- Two flat pieces at each end of a toy boat, a hanger and a bracket, are held together by this pin.
- Each is 3.2 mm thick with a 3.2 mm hole. At the far side the second hole widens to 3.9 mm for the last 1.3 mm. A cover lies directly behind it, so nothing may stick out there.
- The near end stays free, with open room in front. A child should be able to click another piece with a 3.2 mm hole onto it, up to 9 mm thick.
- Load: up to 2 N across the axis.
- Fitted and removed by hand many times, in fresh water and sun.
- Quantity: two for each boat, 200,000 a year.

Both ends have to spring, so the pin is acetal and split from each end. The grade must be UV-stabilised, as plain acetal turns brittle in the sun.

The fixed end is 3.25 mm thick with 0.3 mm barbs at 5.1 mm from the shoulder, where the hole widens. Its tip ends at 6.2 mm, inside the 6.4 mm of the two pieces, so it clears the cover. The barbs' backs slope, and a firm pull frees them.

The shoulder is a collar 4.2 mm across and 6 mm long, with a 4.5 mm bead to grip by. Beyond it the free end runs on at 3.1 mm to 16.5 mm. It has a slit 6 mm deep and a bead of 3.75 mm on the two sides that spring. Between collar and bead 9 mm is free for another piece.

The free end has to take that piece by hand, so it is slimmer than the fixed end. Behind the slit 4.5 mm of the shank is solid, and at 3.25 mm it would need some 100 N to enter a 3.2 mm hole in an ABS boss with a 1 mm wall; the barbs at the fixed end let go at some 30 N. At 3.1 mm it slips in with 0.1 mm to spare.

A round bead would leave each prong 3.6 mm wide along the slit, 0.4 mm too wide for the hole, and squeezing the prongs together doesn't narrow it. The bead is therefore raised only on the two sides that spring, each a 3.1 mm round set 0.325 mm outward. It is 3.75 mm across the slit but only 3.1 mm along it. To pass the hole each prong closes by (3.75 - 3.2) / 2 = 0.28 mm, and the slit gives it 0.5 mm.

Closing a prong so far takes some 3.6 N. The bead's back, at 47 degrees to the axis and with a friction of 0.25, turns that into a pull of 1.8 times as much, so the piece comes off at some 2 x 3.6 x 1.8 = 13 N. The barbs measure 3.85 mm across and have steeper backs, so the piece comes off more easily than the pin.

The pin is injection moulded lying in the parting. Both slits run along the pull, so no slides are needed.

CAD program (build123d, mm):

```python
"""Split pin. Its free prongs end in a bead."""

import math
from build123d import *

HOLE = 3.2
TIGHT = 0.05  # takes the shake out of a peg, which its barbs hold
PEG = HOLE + TIGHT
PEG_BODY = 4.2
PEG_SLOT = 1
PRONG_L = 6
BARB = 0.3
BARB_L = 1.1
FREE_D, FREE_RISE = 3.1, 0.325  # the free end slips into a hole by hand; its bead rises so far, only on the two sides that spring
BARB_BACK = 62  # degrees to the axis: some 30 N pull a peg out unharmed, as a kit needs
BARB_ROOM_L = BARB_L + 0.2
DRAFT = 0.6
LEAN = math.tan(math.radians(DRAFT))
PIN_COLLAR, PIN_BEAD_D, PIN_L = 6, 4.5, 16.5
BRACKET_PLATE_T = 3.2
HANGER_T = 3.2
DOWN = (Align.CENTER, Align.CENTER, Align.MAX)


def turned(outline):
    """A round solid along z from its (radius, z) outline."""
    with BuildPart() as part:
        with BuildSketch(Plane.XZ):
            Polygon((0, outline[0][1]), *outline, (0, outline[-1][1]), align=None)
        revolve(axis=Axis.Z)
    return part.part


def barbed(grip, d=PEG, barb=BARB, back=BARB_BACK):
    """A peg's end below z = 0, with a barb toward +x and -x."""
    r, tip, lead, inset, ramp = d / 2, -grip - BARB_L, 0.48, 0.03, barb / math.tan(math.radians(back))
    ridge = turned([(r - inset - lead, tip), (r - inset, tip + 0.75), (r - inset, -grip - ramp), (r - inset - 1.4 * barb, 0.4 * ramp - grip)])
    with BuildPart() as end:
        add(turned([(r - lead, tip), (r, tip + 0.75), (r, 0)]))
        with Locations((barb + inset, 0, 0), (-barb - inset, 0, 0)):
            add(ridge)
    return end.part


def slit(grip, length=PRONG_L, width=PEG_SLOT):
    """What parts a barbed end into two prongs, from its tip up."""
    with BuildPart() as gap:
        with BuildSketch(Plane.XZ):
            with Locations((0, -grip - BARB_L)):
                Trapezoid(width + 2 * length * LEAN, length, 90 - DRAFT, align=(Align.CENTER, Align.MIN))
        extrude(amount=PEG_BODY / 2 + 0.2, both=True)
    return gap.part


def peg(outline, grip, split, raised=()):
    """A head of this outline, with what is raised on it, split so deep, on a barbed end."""
    with BuildPart() as part:
        add([turned(outline), barbed(grip), *raised])
        add(slit(grip), mode=Mode.SUBTRACT)
        with Locations((0, 0, outline[-1][1])):
            Box(PEG_SLOT, 2 * PEG_BODY, split, align=DOWN, mode=Mode.SUBTRACT)
    return part.part


def long_pin(grip, split, tip, raised=()):
    r = PEG_BODY / 2
    collar = [(r, 0), (r, PIN_COLLAR - 2.1), (PIN_BEAD_D / 2, PIN_COLLAR - 1.8), (PIN_BEAD_D / 2, PIN_COLLAR - 0.6), (tip[0][0], PIN_COLLAR)]
    return peg(collar + tip, grip, split, raised)


r = FREE_D / 2
tip = [(r, PIN_L - 0.7), (r - 0.55, PIN_L)]
ridge = turned([(r - 1.4 * FREE_RISE, PIN_L - 1.62), (r, PIN_L - 1.2), *tip])  # its back leaves the shank 1.5 from the tip
bead = [Pos(side * FREE_RISE, 0, 0) * ridge for side in (1, -1)]

result = long_pin(HANGER_T + BRACKET_PLATE_T - BARB_ROOM_L, PRONG_L, tip, bead)
```
